At the centre of a field robot's 600 mm wheel, this part joins four tubular spokes, 22 mm in diameter and evenly spaced, to an overhung gearbox shaft. The shaft is 30 mm, with a seat 58 mm long from its shoulder to its end, a key of 8 x 7 x 50 mm that stands 3 mm proud, and an M10 end screw with a 45 mm washer. It passes on 270 N m at peak, carries 1,400 N of weight and 1,000 N sideways at the ground, and works in mud; 48 a year.

Torque comes in through the key: 270 N m / 15 mm = 18 kN, on 42 x 3 mm of flank, or 143 MPa. S235 stands that, and it welds well to the spokes.

The hub is turned from bar, 70 mm in diameter and 60 mm long. Being 2 mm longer than the shaft's seat, it is what the end washer clamps against the shoulder. The bore is 30 mm, with a broached keyway 3.3 mm deep. Welding the spokes can pull the bore out of round, and the hub would then not slide onto its shaft. So it is turned 0.2 mm under size, and reamed to 30 H7 after welding.

Four sockets of 22.5 mm, drilled 8 mm deep, hold the spokes in place for welding, so the wheel needs only a simple jig. Their drill points stop 5 mm short of the bore. They sit at 45 degrees to the keyway, which would otherwise run under one of them and thin the wall there. The bore and outer edges have chamfers of 0.5 mm.

CAD program (build123d, mm):

```python
"""Wheel hub."""

import math
from build123d import *

KEY_W = 8
BREAK = 0.5
SPOKES = 4
SPOKE_D = 22
SPOKE_SOCKET = 8
HUB_D = 70
HUB_L = 60
AXLE_D = 30
CUT = Mode.SUBTRACT


def cos(degrees):
    return math.cos(math.radians(degrees))


def sin(degrees):
    return math.sin(math.radians(degrees))


def rod(d, z0, z1, at=((0, 0),), on=Plane.XY, mode=Mode.ADD):
    with Locations(*[on.location * Pos(x, y, (z0 + z1) / 2) for x, y in at]):
        Cylinder(d / 2, abs(z1 - z0), mode=mode)


def bore(d, z0, z1, at=((0, 0),), on=Plane.XY):
    rod(d, z0, z1, at, on, CUT)


def block(x0, x1, y0, y1, z0, z1, mode=Mode.ADD):
    with Locations(((x0 + x1) / 2, (y0 + y1) / 2, (z0 + z1) / 2)):
        Box(abs(x1 - x0), abs(y1 - y0), abs(z1 - z0), mode=mode)


def turned(profile, on=Plane.XY, r=0, mode=Mode.ADD):
    """(diameter, z) points revolved about the plane's normal; r rounds the corners that lie off the axis."""
    with BuildSketch(Plane(on.origin, on.x_dir, -on.y_dir)) as section:
        Polygon(*[(d / 2, z) for d, z in profile], align=None)
        if r:
            fillet([v for v in section.vertices() if v.X > 0.01], r)
    revolve(section.sketch, Axis(on.origin, on.z_dir), mode=mode)


HUB_KEY_TO, SOCKET_D = AXLE_D / 2 + 3.3, SPOKE_D + 0.5
SPOKE_IN = HUB_D / 2 - SPOKE_SOCKET
SPOKE_WAYS = [45 + 360 * k / SPOKES for k in range(SPOKES)]  # from the keyway

with BuildPart() as p:
    rod(HUB_D, -HUB_L / 2, HUB_L / 2)
    bore(AXLE_D, -HUB_L / 2, HUB_L / 2)
    chamfer(p.edges().filter_by(GeomType.CIRCLE), BREAK)
    block(0, HUB_KEY_TO, -KEY_W / 2, KEY_W / 2, -HUB_L / 2, HUB_L / 2, CUT)
    for way in SPOKE_WAYS:  # drilled sockets
        turned([(0, SPOKE_IN - 0.3 * SOCKET_D), (SOCKET_D, SPOKE_IN), (SOCKET_D, HUB_D), (0, HUB_D)], Plane((0, 0, 0), (0, 0, 1), (cos(way), sin(way), 0)), mode=CUT)

result = p.part
```
